Upper link of a desktop robot arm, rocked about the elbow by a rod on its tail. Origin on the elbow axis (along y), wrist toward -x, z up, mm.
- Elbow: M4 screw, head on the far (+y) side, locknut 7 across flats on the near side. The lower arm's end fills y = -10 to 1.5 with radius 10.5, and points 35 to 150 degrees below the tail.
- A linkage plate turns against the far side at y = 7.3.
- Tail: M4 pivot at x = 57; the rod's face is at y = -13.7.
- Wrist: 4 mm pin at x = -147, through a bracket 14 wide centred on y = 0.
- With the arm raised, another rod passes the wrist at y = 11.2.
- A flat lead, 1.3 x 3.9, runs along the far side under that rod.
- Load: 1.08 N m at stall. The shoulder servo carries this link's weight.
- Quantity: 100 a year.

Weight is the first concern, so this is a hollow printed PLA beam, 14 wide, with an 8.8 tunnel from fork to elbow and more hollows over the elbow. At stall the walls see about 1 MPa 50 mm from the elbow. It prints upside down on its flat back, and the tunnel's V floor then needs no support. The ridge behind the elbow rises from the bed at only 14 to 20 degrees, the fork's prongs at about 35 and the near cheek's sloping shoulder at about 39, so these three are printed on support.

At the elbow an 11.8 pocket takes the lower arm's end with 0.15 on each side. The near cheek swells out to y = -17 and holds the nut in a hexagon 4 deep, so it cannot turn. The same cheek runs back into the tail, whose face leaves 0.3 to the rod.

The wrist fork has a 14.4 slot between prongs 4 thick. Its holes are reamed to 3.97 to grip the pin. The far prong is eased by 1 mm where the other rod passes. Two hooks on the far side hold the lead flat and stop 1 mm short of that rod.

The part in CadQuery (millimetres):

```python
"""Forearm. Origin on the elbow axis, wrist toward -x, tail toward +x; tipped at the end so that its back is level, as it is printed."""

import math
import cadquery as cq

FOREARM_L = 147
CRANK_L = 57  # lever and forearm tail
GAP = 0.3  # between links that pass each other
SLIP = 0.2  # round a part in a printed pocket
ELBOW_GAP = 0.15  # on each side of the main arm's tongue, which guides the forearm
PIVOT_HOLE = 4.1  # drilled; runs on an M4 screw or a 4 mm pin
LEAD_IN = 0.4
NUT = {3: (5.5, 2.4, 4), 4: (7, 3.2, 5), 6: (10, 5.2, 7)}  # across flats, height, height as an ISO 10511 locknut
WRIST_PIN_SEAT = 3.97
MAIN_ARM_W, BEAM_W, BRACKET_W, FORK_W = 20, 14, 14, 22.4
CHEEK_FACE_Y, TAIL_FACE_Y, TAIL_BACK_Y, TONGUE_Y = -17, -13.4, -5, 1.5
ROD_EYE_R = 6
ARM_HEAD_R = 10.5
BEAM_UNDER, BEAM_NOSE, BEAM_CROWN = 5, (-134, 18.5), (0, 32.5)
BEAM_RIDGE = ((20, 27.5), (41, 24.5), (54, 12), (13, 12))
ELBOW_LUG_R, ELBOW_NUT_SUNK, FORK_EYE_R, CHEEK_BLEND = 9, 4, 5, 1.5
TUNNEL_W, TUNNEL_WALL, TUNNEL_ENDS = 8.8, 1.8, (-140, -8)
ELBOW_CORE = ((-22, 4), (11, 4), (11, 27.5), (0, 29.8), (-22, 28))  # hollows under the crown and under the ridge
RIDGE_CORE = ((15, 10), (49, 10), (49, 13.5), (40, 22.3), (20, 25.5), (15, 26.5))
GUIDES, GUIDE_SLOPE, GUIDE_L, GUIDE_T, GUIDE_LIP = ((-79, 15.4), (-68, 10.3)), -25, 5, 1.6, 0.5  # hold the claw's lead
FORK_FACE = ((-126.5, 4), (-133.5, 15.3), (-137.5, 14))
FORK_EDGE = ((-125.2, 3.8), (-132.7, 16.3), (-137.8, 14.8))
FORK_ROOT = ((-121.5, BEAM_UNDER + 0.2), (-130, 18.6), (-137.5, 17))
FORK_RELIEF, FORK_RELIEF_Z = 1, 9  # depth and lower edge of the upper rod's way past the far prong
BEAM_RECESSES = (((-119.5, 10), (-86, 10), (-90.5, 16.5), (-122.5, 13.5)), ((-80, 10), (-50.5, 10), (-50.5, 20.5), (-85.5, 17)))
WIRE_D = 1.3


def polar(centre, r, angle):
    a = math.radians(angle)
    return (centre[0] + r * math.cos(a), centre[1] + r * math.sin(a))


def heading(a, b):
    return math.degrees(math.atan2(b[1] - a[1], b[0] - a[0]))


def side(y):
    """Plane of a side view at y; what is drawn on it is extruded toward the near side."""
    return cq.Workplane("XZ", origin=(0, y, 0))


def web(plane, *discs):
    """Outline stretched round discs (centre, radius), listed anticlockwise."""
    pairs = list(zip(discs, discs[1:] + discs[:1]))
    normals = [heading(a, b) - math.degrees(math.acos((ra - rb) / math.dist(a, b))) for (a, ra), (b, rb) in pairs]
    outline = plane.moveTo(*polar(*discs[0], normals[0]))
    for (_, (b, rb)), leave, follow in zip(pairs, normals, normals[1:] + normals[:1]):
        middle = leave + (follow - leave) % 360 / 2
        outline = outline.lineTo(*polar(b, rb, leave)).threePointArc(polar(b, rb, middle), polar(b, rb, follow))
    return outline.close()


def rounded(points, radii):
    """Polygon with rounded corners; radii maps corners to their radius."""
    outline = cq.Sketch().polygon([*points, points[0]])
    for corner, radius in radii.items():
        outline = outline.reset().vertices(cq.selectors.NearestToPointSelector(corner)).fillet(radius)
    return outline.reset()


def pivot_hole(point, far, near, d=PIVOT_HOLE):
    """Cutter for a pivot through a link that lies between two values of y, chamfered at both mouths."""
    r = d / 2
    return (
        cq.Workplane("XY", origin=(point[0], 0, point[1]))
        .polyline([(0, near), (r + LEAD_IN, near), (r, near + LEAD_IN), (r, far - LEAD_IN), (r + LEAD_IN, far), (0, far)])
        .close()
        .revolve(360, (0, 0), (0, 1))
    )


BACK_SLOPE = heading(BEAM_NOSE, BEAM_CROWN)


def lead_guide():
    """A hook over a flat lead that runs along x on the face y = 0; the lead is pushed in from below, past the lip."""
    room, edge = WIRE_D + GAP, 1.5 * WIRE_D + GAP
    out, top, low = room + GUIDE_T, edge + GUIDE_T, -edge - 2 * GUIDE_LIP
    return (
        cq.Workplane("YZ")
        .polyline([(-1.5, low), (0, low), (0, edge), (room, edge), (room, -edge), (room - GUIDE_LIP, -edge - GUIDE_LIP), (room, low),
                   (out, low), (out, top - 1), (0, top - 1 + out), (-1.5, top - 1 + out)])
        .close()
        .extrude(GUIDE_L / 2, both=True)
    )


wrist, tail, half = (-FOREARM_L, 0), (CRANK_L, 0), BEAM_W / 2
lug = [(-29, BEAM_UNDER), (2.5, -11.4), (13, BEAM_UNDER)]  # its tip is rounded to ELBOW_LUG_R

# Tapered beam with a ridge over the elbow
profile = rounded(
    [BEAM_NOSE, (BEAM_NOSE[0], BEAM_UNDER), *lug, *reversed(BEAM_RIDGE), BEAM_CROWN],
    {BEAM_CROWN: 40, BEAM_RIDGE[0]: 30, BEAM_RIDGE[1]: 20, BEAM_RIDGE[2]: 2.5, lug[0]: 12, lug[1]: ELBOW_LUG_R},
)
forearm = side(half).placeSketch(profile).extrude(BEAM_W).faces("<Y or >Y").edges().fillet(1.8)

# Near cheek and tail: a plate with a sloping shoulder that swells out of the beam's side
profile = rounded(
    [(-47, 22), (-47, BEAM_UNDER), *lug, (40, BEAM_UNDER), polar(tail, ROD_EYE_R, -125), polar(tail, ROD_EYE_R, 42), (41, 22)],
    {lug[0]: 12, lug[1]: ELBOW_LUG_R, lug[2]: 2.5, (40, BEAM_UNDER): 20, (41, 22): 15},
)
plan = (
    cq.Workplane("XY")
    .polyline([(-47, 0), (-47, -half), (-17.5, CHEEK_FACE_Y), (13, CHEEK_FACE_Y), (17, TAIL_FACE_Y), (70, TAIL_FACE_Y), (70, 0)])
    .close()
    .extrude(30, both=True)
)
shoulder = (
    cq.Workplane("YZ")
    .placeSketch(rounded([(0, -20), (0, 26), (CHEEK_FACE_Y, 12.5), (CHEEK_FACE_Y, -20)], {(CHEEK_FACE_Y, 12.5): 4}))
    .extrude(70, both=True)
)
cheek_t = TAIL_BACK_Y - CHEEK_FACE_Y
cheek = (
    side(TAIL_BACK_Y)
    .placeSketch(profile)
    .extrude(cheek_t)
    .union(side(TAIL_BACK_Y).moveTo(*tail).circle(ROD_EYE_R).extrude(cheek_t))
    .intersect(plan)
    .intersect(shoulder)
)
cheek = cheek.faces("<Y").edges().filter(lambda edge: edge.BoundingBox().zmax < BEAM_UNDER).fillet(CHEEK_BLEND)
forearm = forearm.union(cheek)

# Wrist fork
sections = []
for y, knee in ((FORK_W / 2, FORK_FACE), (FORK_W / 2 - 0.8, FORK_EDGE), (half - 1, FORK_ROOT)):
    eye_r = FORK_EYE_R - (0.8 if knee is FORK_FACE else 0)
    section = (
        side(-y)
        .moveTo(*polar(wrist, eye_r, 135))
        .threePointArc(polar(wrist, eye_r, 135 + 157 / 2), polar(wrist, eye_r, 135 + 157))
        .lineTo(*knee[0])
        .lineTo(*knee[1])
        .lineTo(*knee[2])
        .close()
    )
    sections.append(section.val())
prong = cq.Workplane(obj=cq.Solid.makeLoft(sections, True)).union(
    cq.Workplane(obj=cq.Solid.extrudeLinear(sections[-1], [], cq.Vector(0, half - 1, 0)))
)
forearm = forearm.union(prong.union(prong.mirror("XZ")))
forearm = forearm.cut(
    side(BRACKET_W / 2 + SLIP)
    .polyline([(-160, -10), (-142.5, -10), (-132.5, 22), (-160, 22)])
    .close()
    .extrude(BRACKET_W + 2 * SLIP)
)

# The far prong is eased where the upper rod passes it with the forearm raised
face, eased = FORK_W / 2, FORK_W / 2 - FORK_RELIEF
forearm = forearm.cut(
    cq.Workplane("YZ", origin=(-FOREARM_L, 0, 0))
    .polyline([(face, FORK_RELIEF_Z - FORK_RELIEF), (eased, FORK_RELIEF_Z), (eased, BEAM_NOSE[1]), (face, BEAM_NOSE[1])])
    .close()
    .extrude(FORK_ROOT[0][0] + FOREARM_L)
)

for y in (half, 1 - half):  # two shallow panels in each side
    for recess in BEAM_RECESSES:
        forearm = forearm.cut(side(y).placeSketch(rounded(recess, dict.fromkeys(recess, 0.8))).extrude(1))

# The beam is hollow from the fork to the elbow; the tunnel's V floor prints without support
keel = BEAM_UNDER + TUNNEL_WALL
sections = []
for x in TUNNEL_ENDS:
    roof = BEAM_CROWN[1] + x * math.tan(math.radians(BACK_SLOPE)) - TUNNEL_WALL
    sections.append(cq.Wire.makePolygon(
        [cq.Vector(x, 0, keel), cq.Vector(x, TUNNEL_W / 2, keel + 4.6), cq.Vector(x, TUNNEL_W / 2, roof),
         cq.Vector(x, -TUNNEL_W / 2, roof), cq.Vector(x, -TUNNEL_W / 2, keel + 4.6)],
        close=True,
    ))
forearm = forearm.cut(cq.Workplane(obj=cq.Solid.makeLoft(sections)))
forearm = forearm.cut(
    side(TONGUE_Y + ELBOW_GAP)
    .placeSketch(rounded(ELBOW_CORE, dict.fromkeys(ELBOW_CORE, 1)))
    .extrude(TONGUE_Y + ELBOW_GAP + TUNNEL_W / 2)
)
forearm = forearm.cut(side(TUNNEL_W / 2).placeSketch(rounded(RIDGE_CORE, dict.fromkeys(RIDGE_CORE, 1))).extrude(TUNNEL_W))

# Two guides hold the claw's lead flat on the far side, where the upper rod passes over it; it slides in them
for x, z in GUIDES:
    forearm = forearm.union(lead_guide().rotate((0, 0, 0), (0, 1, 0), -GUIDE_SLOPE).translate((x, half, z)))

# Pocket in which the main arm's head swings
forearm = forearm.cut(
    web(side(TONGUE_Y + ELBOW_GAP), ((0, 0), ARM_HEAD_R + 1), ((-48, -12), 10), ((22, -26), ARM_HEAD_R + 1))
    .extrude(TONGUE_Y + MAIN_ARM_W / 2 + 2 * ELBOW_GAP)
)
forearm = forearm.cut(
    side(CHEEK_FACE_Y + ELBOW_NUT_SUNK)
    .polygon(6, (NUT[4][0] + SLIP) / math.cos(math.radians(30)))
    .extrude(ELBOW_NUT_SUNK)
)
forearm = (
    forearm.cut(pivot_hole((0, 0), half, CHEEK_FACE_Y + ELBOW_NUT_SUNK))
    .cut(pivot_hole(wrist, FORK_W / 2, -FORK_W / 2, WRIST_PIN_SEAT))
    .cut(pivot_hole(tail, TAIL_BACK_Y, TAIL_FACE_Y))
)

result = forearm.rotate((0, 0, 0), (0, 1, 0), BACK_SLOPE)
```
